Design the arm that links a cart's axle tower to a wheel carrier, used both above and below the axle. Its two pivots are parallel, 130 mm apart, on 8 mm pins in flanged bushes (10 mm outside, 12 mm long, 1 mm flange); tower and carrier are each 50 mm wide between the bushes. The outer pivot rises 17 mm and drops 7 mm. In the upper position a 56 mm motor lies across the space below, its axis 50 mm under the pivots, and rises with the outer pivot; above, a 30 mm spring slopes down from 56 mm over the pivots, 18 mm out from the inner one, to the outer pivot. The worst load is 390 N along the pin at the outer pivot. The cart works in a damp greenhouse, and 320 arms are needed a year.

Both pivots need a fork round a 50 mm block, so the arm is a flat H: two legs joined by one cross web. It is laser cut from 15 mm 6061-T6 plate, then both forks are drilled and reamed 10 mm in line for the bushes.

- **Legs.** They are 12 mm wide, the bush's length, and 52.8 mm apart. With the 1 mm flanges that leaves 0.4 mm a side.
- **Web.** It lies 35 to 58 mm from the inner pivot. Further in, the rising motor comes closer to it and at last touches; here about 2 mm remains at full rise. Further out, the spring comes down to it.
- **Strength.** If one leg takes all 390 N, the section where the 12 mm fillet ends, 60 mm from the pin, sees 23 N m. On 15 x 12 mm that is 65 MPa, about a quarter of yield.

The wall above and below each bush is only 2.5 mm, so the bores must be centred in the plate. The outline is symmetrical, so one part serves all eight places.

The part in CadQuery (millimetres):

```python
"""Wishbone."""

import cadquery as cq

INNER_Y = 94
OUTER_Y = 224
WISHBONE_T = 15
EAR_IN = 26.4
EAR_W = 12
EAR_END = 8
BORE_D = 10


def both_sides(half):
    """An outline from its half on the +x side."""
    return [*half, *[(-x, y) for x, y in half[::-1]]]


WISHBONE_LENGTH, EAR_OUT = OUTER_Y - INNER_Y, EAR_IN + EAR_W


def make_wishbone():
    """Upper and lower are alike: a fork at each end, bushed in line"""
    far = WISHBONE_LENGTH + EAR_END
    half = [(EAR_IN, 35), (EAR_IN, -EAR_END), (EAR_OUT, -EAR_END), (EAR_OUT, far), (EAR_IN, far), (EAR_IN, 58)]
    arm = (
        cq.Workplane("XY")
        .polyline(both_sides(half))
        .close()
        .extrude(WISHBONE_T)
        .edges("|Z and (not (>Y or <Y))")
        .fillet(12)
        .edges("|Z and (>Y or <Y)")
        .fillet(2)
    )
    bores = (
        cq.Workplane("YZ", origin=(-EAR_OUT, 0, WISHBONE_T / 2))
        .pushPoints([(0, 0), (WISHBONE_LENGTH, 0)])
        .circle(BORE_D / 2)
        .extrude(2 * EAR_OUT + 2)
    )
    return arm.cut(bores)


result = make_wishbone()
```
